Radio noise from inside a fibre-optic module would escape round the two steel receptacles that pass through its metal housing, and this part closes that way. The receptacles are 2.9 mm in diameter, 6.25 mm apart, and pass through 3.15 mm holes in a rib; 0.8 mm behind the rib stand their flanges, 4.2 mm in diameter, which must be pressed lightly backwards onto their seat. The housing's two halves close round it, split through the receptacles' axes, and leave a pocket 10.8 mm wide and 4.4 mm high that a soft part may fill under slight pressure. It sees 0 to 70 °C for years without being touched, and 50,000 a year are needed.

The part has to conduct, seal and push at once, which suits silicone filled with nickel-graphite, at a soft 40 Shore A. It is die cut from 1.0 mm sheet, with tube punches for the holes. In the 0.8 mm gap the sheet is squeezed by 20%, and that squeeze also seats the flanges.

One oval serves both receptacles and can't be fitted the wrong way round. It is 10.75 x 4.5 mm, so the closing halves nip it by 0.1 mm in height. The 2.9 mm holes fit the receptacles without play. Around each 3.15 mm hole in the rib the gasket overlaps by about 0.7 mm, enough to cover the ring-shaped gap, so its round ends need not fill the pocket's corners.

The model, in FreeCAD:

```python
"""Port gasket. Closes the way round both receptacles and presses their flanges back onto their seat."""

import FreeCAD as App
import Part
from FreeCAD import Vector

PLAY = 0.1
PORT_PITCH = 6.25
PORTS = (-PORT_PITCH / 2, PORT_PITCH / 2)  # transmit, receive
PAD_T = 1
CASE_D = 2.9
FLANGE_D = 4.2

gasket_w = FLANGE_D + 3 * PLAY

r = gasket_w / 2
y0, y1 = PORTS
outline = Part.Wire([
    Part.Arc(Vector(r, y1, 0), Vector(0, y1 + r, 0), Vector(-r, y1, 0)).toShape(),
    Part.LineSegment(Vector(-r, y1, 0), Vector(-r, y0, 0)).toShape(),
    Part.Arc(Vector(-r, y0, 0), Vector(0, y0 - r, 0), Vector(r, y0, 0)).toShape(),
    Part.LineSegment(Vector(r, y0, 0), Vector(r, y1, 0)).toShape(),
])

result = Part.Face(outline).extrude(Vector(0, 0, PAD_T))
for y in PORTS:
    result = result.cut(Part.makeCylinder(CASE_D / 2, PAD_T + 2, Vector(0, y, -1)))

Part.show(result)
```
